Close the end of a transformer's hollow skid where it meets the high-voltage cable chamber, so that no vermin can crawl from under the tank to the live parts. Measured from the pad, the skid's ceiling is at 98 mm. Its upright sides are 856 mm apart inside, and along the pad each has a return 12 mm thick, which leaves 680 mm between them; all bends have an inside radius of 20 mm. The chamber's floor, 8 mm thick, lies on the pad, butts on the skid's end and must meet this closure. No gap may stay open. It carries no working load and stands outdoors; 150 a year.

The opening is a channel with inward lips, so the closure is a flat plate of that outline, laser-cut from 12 mm S235 and painted after welding.

Its upper part is 854 mm wide and its lower part, which drops between the returns, 678 mm. That leaves 1 mm at each upright side and at each return, enough to push the plate in from the end and little enough to weld over. A plain rectangle 678 mm wide would leave an open pocket of almost 90 mm above each return.

The four outer corners are rounded to 20 mm, like the bends they lie in. Square corners would foul the bends and keep the plate out.

The lower edge reaches the pad. The plate sits flush with the skid's end, where the chamber floor butts on it and can be welded.

The part in CadQuery (millimetres):

```python
"""Base end. Shuts the skid toward the HV chamber, against vermin."""

import cadquery as cq

BASE_W = 880
BASE_H = 110
BASE_T = 12
BASE_R = 20
BASE_RETURN = 100
RIB_T = 12


def mirrored(half):
    return half + [(-x, y) for x, y in half[::-1]]


half, toe = BASE_W / 2 - BASE_T - 1, BASE_W / 2 - BASE_RETURN - 1
result = (
    cq.Workplane("XY")
    .polyline(mirrored([(toe, 0), (toe, BASE_T + 1), (half, BASE_T + 1), (half, BASE_H - BASE_T)]))
    .close()
    .extrude(RIB_T)
    .edges("|Z")
    .edges("<X or >X")
    .fillet(BASE_R)
)
```
